Two of these blades, side by side, make the swinging contact arm of a 250 A breaker pole. Three poles take 180,000 blades a year.

Sizes are from the arm's 4 mm pivot pin, with the contacts closed:

- Moving tip: 10 mm wide over both blades, 8 mm high; its brazed face is 3.5 mm behind the pin, centred 29.5 mm up.
- Braid: 10 mm wide, joins 12.7 mm behind the pin, at its height.
- Carrier: a steel channel 10.4 mm wide inside. It has a stop 6.7 mm in front of the pin, 10.5 mm down. An 8.4 mm spring pushes the arm backward from it, 10.5 mm up.
- Motion: when open, the arm is turned 6.5° in the carrier, back against the stop. It then leans 21.5° forward and strikes an 8 mm round buffer with an upright face, centred on the arm 2.5 mm in front and 29.7 mm up. From closed, a fault can throw the arm 7° forward in the carrier, whose front wall is 7.5 mm in front of the pin.

The tips press with about 30 N; a fault brings 20 kA.

The arm has to carry 250 A from tip to braid and also act as a lever. Copper does both. Each blade is 5 mm thick, and two brazed together fill the carrier with 0.4 mm to spare. A single 10 mm plate would need its 4.1 mm pivot hole punched through more than twice its own diameter, which breaks punches.

The narrowest place that carries the full current is the neck above the spring, about 7.3 mm wide. Over both blades that is 73 mm², or 3.4 A/mm².

The edges do the other work:

- A notch 9 mm high seats the spring. For 30 N at the tip it must push with about 84 N (30 × 29.5 / 10.5).
- The heel's front edge is cut at 6.5°, so it lies flat on the carrier's stop when open.
- The brow slopes 21.5° and meets the buffer squarely.
- Straight lengths of 8 and 7 mm take the brazed tip and braid.

Corners are rounded for the die. The 6 mm one at the top of the heel also keeps it off the carrier's front wall when a fault throws the arm forward: a sharp corner would need 7.9 mm in front of the pin, and the wall is at 7.5 mm.

The model, in OpenSCAD:

```openscad
// Arm blade, laid flat: the pivot pin is at the origin, x runs to the back and y up.

$fn = 96;

FLOOR = 78.5;
STRAP_T = 4;
TIP_T = 2.5;
TIP_Z = 125.5;
TIP_SEAT = FLOOR - 3 * STRAP_T;
BLADE_T = 5;
ARM_BACK = 12.7;
CARRIER_WEB = -9.5;
SPRING_SEAT = [3.2, 10.5];
BAR = [58, 74];
CRANK = [0, 22];
OPEN = 28;
WIPE = 6.5;
TAIL_D = 4;
PLAY = 0.1;
SHEET = 2;
PEG = 0.8;
ARM_TIP = [TIP_SEAT - 2 * TIP_T, TIP_Z] - BAR - CRANK;
ARM_BROW = ARM_TIP - [7.5, 3.5];
eps = 0.01;

function turn(point, angle) = [
    point.x * cos(angle) - point.y * sin(angle),
    point.x * sin(angle) + point.y * cos(angle)
];

function unit(v) = v / norm(v);

// Points of the arc with radius r that rounds corner p between its neighbours a and b.
function fillet(a, p, b, r) =
    let (
        u = unit(a - p),
        v = unit(b - p),
        half = acos(u * v) / 2,
        centre = p + unit(u + v) * r / sin(half),
        start = p + u * r / tan(half) - centre,
        sweep = (180 - 2 * half) * sign(cross(p - a, b - p)),
        steps = max(2, ceil($fn * abs(sweep) / 360))
    )
    [for (i = [0 : steps]) centre + turn(start, sweep * i / steps)];

// A plate's face from its corners [[x, y], radius] and holes [[x, y], diameter].
module outline(corners, holes = []) {
    n = len(corners);
    difference() {
        polygon([
            for (i = [0 : n - 1])
                each fillet(corners[(i + n - 1) % n][0], corners[i][0],
                            corners[(i + 1) % n][0], corners[i][1])
        ]);
        for (hole = holes)
            translate(hole[0]) circle(d = hole[1]);
    }
}

web = CARRIER_WEB + SHEET + PEG;
seat = turn(SPRING_SEAT, -WIPE).x;
end = ARM_BROW + turn([0, 9.5], WIPE - OPEN);

linear_extrude(BLADE_T)
    outline(
        [
            [turn([web, -15], WIPE), 2.5],
            [turn([web, 6.1], WIPE), 6],
            [turn([seat, 6.1], WIPE), 0.5],
            [turn([seat, 15.2], WIPE), 0.8],
            [[ARM_BROW.x, 19], 4],
            [ARM_BROW, 3],
            [end, 1.5],
            [[ARM_TIP.x, end.y], 1],
            [[ARM_TIP.x, 24], 3],
            [[10, 19.3], 5],
            [[ARM_BACK, 5], 4],
            [[ARM_BACK, -4.5], 4],
            [[0, -15.5], 2.5]
        ],
        holes = [[[0, 0], TAIL_D + PLAY]]
    );
```
